A robot arm that reaches 1,540 mm stands on this upright, inside a cabinet 346 mm wide. It is welded between a 380 × 300 mm foot plate and a 280 mm square head plate, whose facing surfaces are 978 mm apart; the head has eight M12 threads on a 228 mm circle, the first 22.5° from the cabinet's length, and a 6 mm weld must stay clear of them. The arm tilts the head with up to 1,147 N m in any direction, and its cable comes down the middle and leaves toward the rear, 460 mm above the foot plate, with a plug of 20 × 38 mm section. Output is 200 cells a year.

Stiffness and the bolt circle settle the size. The M12 threads lie 105 mm from the middle across the column, so the wall of a 180 mm square tube is 9 mm inside their edge. That leaves room for the 6 mm weld.

With a 10 mm wall the second moment of area is 30.9 million mm⁴. At 1,147 N m the top tilts by 1,147,000 × 978 / (210,000 × 30,900,000) = 0.00017 rad, which is 0.27 mm at the arm's reach. A 120 × 5 mm tube would tilt over six times as far.

Hollow section in S235 is sawn to 978 mm. It welds well, and its inside is the cable's way.

One 50 mm hole in the rear wall lets the plug through with a rubber bush round the edge. The wall bears 1,147,000 × 90 / 30,900,000 = 3.3 MPa, and the hole's edge about three times that. Even there the stress is only some 10 MPa, against a yield of 235 MPa, so the opening needs no reinforcement.

The part in CadQuery (millimetres):

```python
"""Column."""

import cadquery as cq

BASE_H = 150
COLUMN = (180, 10)
COLUMN_FOOT = (380, 300, 20)
COLUMN_HEAD = (280, 280, 24)
CABINET_TOP = 1170
BASE_PLUG_AT = (270, 630)


def box_tube(w, h, wall, length):
    """Hollow section along z, from z = 0."""
    bore = cq.Workplane("XY").rect(w - 2 * wall, h - 2 * wall).extrude(length).edges("|Z").fillet(wall)
    return cq.Workplane("XY").rect(w, h).extrude(length).edges("|Z").fillet(2 * wall).cut(bore)


COLUMN_TOP = CABINET_TOP + 2
COLUMN_L = COLUMN_TOP - COLUMN_HEAD[2] - BASE_H - COLUMN_FOOT[2]
COLUMN_WINDOW = 50


def make_column():
    window = (
        cq.Workplane("YZ", origin=(0, 0, BASE_PLUG_AT[1] - BASE_H - COLUMN_FOOT[2]))
        .circle(COLUMN_WINDOW / 2)
        .extrude(COLUMN[0])
    )
    return box_tube(COLUMN[0], *COLUMN, COLUMN_L).cut(window)


result = make_column()
```
